Four motor driver chips sit in the sealed plastic hull of a small drone. This part takes their heat out through the belly. Datum: the belly's underside, midway between the chips; y aft, z up, in mm.

- Chips 7 x 5, undersides at z 1.6, at x ±9.8, y ±6.1. Each has a thermal pad 1.0 thick, to be squeezed to 0.7. The belly's openings there are 8.6 x 6.6.
- Heat: 3 W in hover, 8.3 W at full power, with a rise of 55 K at most in the propellers' airflow.
- Seal: a foam frame 34.6 x 33.6 outside, 2.3 wide and 1.5 thick, squeezed to 1.0 under the belly.
- M1.6 x 6 screws come from inside, heads at z 3.6, at x ±12.5, y ±12. No water may pass them.
- A rubber strap 1 thick hangs on a peg at y -20 and must not slip off.
- Blades sweep below: stay above z -6.
- Salt water; 50,000 a year.

Heat has to pass a plastic floor, so metal must reach each chip. A 35 x 34 mm plate, 1 mm thick, lies 1 mm under the belly. Four pedestals rise from it through the openings to z 0.9, which leaves 0.7 mm for each thermal pad.

Seven fins, 26 mm long and 1.8 mm high, face the airflow. I estimate 5.8 K/W: 17 K in hover and 48 K at full power, still to be tested.

At each screw a land touches the belly, so tightening cannot crush the foam below 1 mm. The threads are blind: the hole ends 3.6 mm down, with 1 mm of metal under it. The screw engages 2.4 mm.

A tongue 6 mm wide runs forward under the peg and traps the strap.

Die casting in A380 forms plate, fins and pedestals in one shot, with taper on all of them. Only the threaded holes are cut afterwards. Paint protects it from salt.

CAD program (CadQuery, mm):

```python
"""Driver sink, in the aircraft's coordinates: the brief's datum lies at (0, 62.5, 28). 5.8 K/W in the wash: the four drivers' 3 W in hover warm it by 17 K, their 8.3 W at full power by 48 K."""

import cadquery as cq

BELLY_Z = 28
BOARD_Z = 30.6
SINK_Z, SINK_T, FIN_Z, FIN_PITCH, FINS = 26, 1, 24.2, 4.2, 7
SINK_BOSS_Z, SINK_TAP, CHIP_T, CHIP_PAD_T, CHIP_PAD_SQUEEZE = 23.4, (3.6, 3), 1.0, 1.0, 0.3
MOTOR_BOARD_Y = 54.5
MOTOR_BOARD_SCREWS = [(x, y) for x in (-12.5, 12.5) for y in (50.5, 74.5)]
MOTOR_PLUG_Y = (1.9, 14.1)
DRIVER, DRIVER_X = (7, 5), 9.8  # a driver chip's size, and its distance in x from the middle
DRIVERS = [(side * DRIVER_X, MOTOR_BOARD_Y + y) for y in MOTOR_PLUG_Y[::-1] for side in (1, -1)]
SINK_SIZE, SINK_Y = (35, 34), 62.5  # plate, its middle
STRAP_PEG_Y = 42.5
STRAP_EYE_D = 6


def rounded(w, l, r):
    """A closed outline with rounded corners."""
    return cq.Sketch().rect(w, l).vertices().fillet(r)


def pad(w, l, z0, z1, r, at, lean):
    """A block w x l at z0, which grows by lean a side for each millimetre toward z1."""
    grow = lean * abs(z1 - z0)
    return (
        cq.Workplane("XY", origin=(*at, z0))
        .placeSketch(
            rounded(w, l, r),
            rounded(w + 2 * grow, l + 2 * grow, r + grow).moved(cq.Location(cq.Vector(0, 0, z1 - z0))),
        )
        .loft(ruled=True)
    )


def post(at, z0, z1, d, lean):
    """A round boss, d across at z0, which grows by lean a side toward z1."""
    height = abs(z1 - z0)
    way = cq.Vector(0, 0, 1 if z1 > z0 else -1)
    return cq.Workplane(obj=cq.Solid.makeCone(d / 2, d / 2 + lean * height, height, cq.Vector(*at, z0), way))


def cast_sink():
    """Finned plate under the belly, in the propellers' wash; a pedestal reaches up to each chip."""
    w, l = SINK_SIZE
    top = SINK_Z + SINK_T
    sink = pad(w, l, top, SINK_Z, 4, (0, SINK_Y), -0.06)
    sink = sink.union(pad(STRAP_EYE_D, 2 * STRAP_EYE_D, top, SINK_Z, 2, (0, STRAP_PEG_Y + STRAP_EYE_D / 2), -0.06))  # keeps the USB cover's strap on its peg
    for k in range(FINS):
        x = (k - (FINS - 1) / 2) * FIN_PITCH
        sink = sink.union(pad(1.25, l - 8, SINK_Z + 0.2, FIN_Z, 0.5, (x, SINK_Y), -0.06))
    for spot in MOTOR_BOARD_SCREWS:
        sink = sink.union(post(spot, SINK_BOSS_Z, SINK_Z + 0.2, 3.6, 0.06))
        sink = sink.union(post(spot, BELLY_Z, top - 0.2, 3.8, 0.1))  # lands that limit the gasket's squeeze
    for spot in DRIVERS:
        sink = sink.union(pad(*DRIVER, BOARD_Z - CHIP_T - CHIP_PAD_T + CHIP_PAD_SQUEEZE, top - 0.2, 1, spot, 0.1))
    return sink


depth, tap_depth = SINK_TAP
screws = cq.Workplane("XY", origin=(0, 0, BELLY_Z)).pushPoints(MOTOR_BOARD_SCREWS)

result = (
    cast_sink()
    .cut(screws.circle(0.8).extrude(-tap_depth))  # M1.6
    .cut(cq.Workplane("XY", origin=(0, 0, BELLY_Z)).pushPoints(MOTOR_BOARD_SCREWS).circle(0.625).extrude(-depth))
)
```
